A welding robot turns on its base through a hollow reducer. This gear passes the motor's torque to the reducer's input shaft.

- Pinion: module 2, 25 teeth, 20° pressure angle, hardened; centre distance 113 mm
- Input shaft: seat face 100 mm across, with a 72.96 mm spigot 25 mm long and six M6 threads, 12 mm deep, on a 90 mm circle
- Measured from that seat face, the pinion's teeth run from −2.5 to +20 mm
- Room: housing wall at 95 mm radius, roof 21 mm above the seat face; nothing may touch the roof
- Torque 25 N·m continuous, 76 N·m peak, both directions; about 1,000 rpm
- Runs in grease; low backlash matters, as it shows at the arm's end
- 400 a year

The centre distance fixes the gear at 88 teeth, since 2 × (88 + 25) ÷ 2 = 113 mm. At peak the tooth force is 76 ÷ 0.088 = 864 N. On an 18 mm face that gives roughly 525 MPa of contact stress, about the limit of soft steel, so I use 16MnCr5, case-hardened.

The blank is turned and drilled, the teeth are hobbed, and the bore is ground after hardening to 73 H7. That brings it back on centre with the spigot. The teeth are thinned by 0.12 mm for backlash.

The 18 mm width lies inside the pinion's teeth and leaves 3 mm under the roof. Six 11 mm counterbores, 7 mm deep, sink the M6 heads below the face. They leave 3 mm of metal to the bore. With 13 kN a screw, friction carries 6 × 13,000 × 0.045 × 0.12 = 420 N·m, so no key is needed.

CAD program (FreeCAD, mm):

```python
"""J1 gear."""

import math
import FreeCAD as App
import Part
from FreeCAD import Vector

CLEAR = {3: 3.4, 4: 4.5, 5: 5.5, 6: 6.6, 8: 9, 10: 11, 12: 13.5}


def polar(radius, angle):
    return Vector(radius * math.cos(math.radians(angle)), radius * math.sin(math.radians(angle)), 0)


def ring(pcd, count, start=0):
    return [polar(pcd / 2, start + 360 * k / count) for k in range(count)]


def seat(d, top, floor, lead=0.8):
    """An H7 bore with a lead-in."""
    r = d / 2
    mouth = Part.makeCone(r + lead + 0.5, r, lead + 0.5, Vector(0, 0, top - 0.5))
    bore = Part.makeCylinder(r, floor - top - lead, Vector(0, 0, top + lead))
    return mouth.fuse(bore)


def sunk(d, at, top, floor):
    return [Part.makeCylinder(d / 2, top + 0.5 - floor, p + Vector(0, 0, floor)) for p in at]


J1_MODULE = 2
J1_GEAR_TEETH = 88
BACKLASH = 0.12
GEAR_WIDTH = 18
GEAR_BORE = 73
GEAR_SCREWS = ring(90, 6)


def closed(arcs):
    """The face inside a chain of corners and arcs (start, middle, end), joined by straight lines."""
    edges = []
    for arc, after in zip(arcs, arcs[1:] + arcs[:1]):
        if len(arc) == 3:
            edges.append(Part.Arc(*arc).toShape())
        if (after[0] - arc[-1]).Length > 1e-6:
            edges.append(Part.LineSegment(arc[-1], after[0]).toShape())
    return Part.Face(Part.Wire(edges))


def flank(module, teeth, backlash):
    """Root to tip of an involute flank of 20 degrees: radius, and angle from the middle of the tooth."""
    pitch, pressure = module * teeth / 2, math.radians(20)
    base, root, tip = pitch * math.cos(pressure), pitch - 1.25 * module, pitch + module
    half = (math.pi * module / 2 - backlash) / (2 * pitch) + math.tan(pressure) - pressure
    rolls = [(r, math.acos(min(base / r, 1))) for r in (root, max(base, root + 0.25 * module), pitch, tip)]
    return [(r, math.degrees(half - math.tan(roll) + roll)) for r, roll in rolls]


def gear_outline(module, teeth):
    arcs = []
    for k in range(teeth):
        rising, falling = ([polar(r, 360 * k / teeth + way * angle) for r, angle in flank(module, teeth, BACKLASH)] for way in (-1, 1))
        arcs += [rising[:1], rising[1:], falling[:0:-1], falling[:1]]
    return closed(arcs)


gear = gear_outline(J1_MODULE, J1_GEAR_TEETH).extrude(Vector(0, 0, GEAR_WIDTH))
gear = gear.cut(seat(GEAR_BORE, 0, GEAR_WIDTH + 1))
gear = gear.cut(sunk(11, GEAR_SCREWS, GEAR_WIDTH, 11))
gear = gear.cut(sunk(CLEAR[6], GEAR_SCREWS, 11, -0.5))

result = gear
Part.show(result)
```
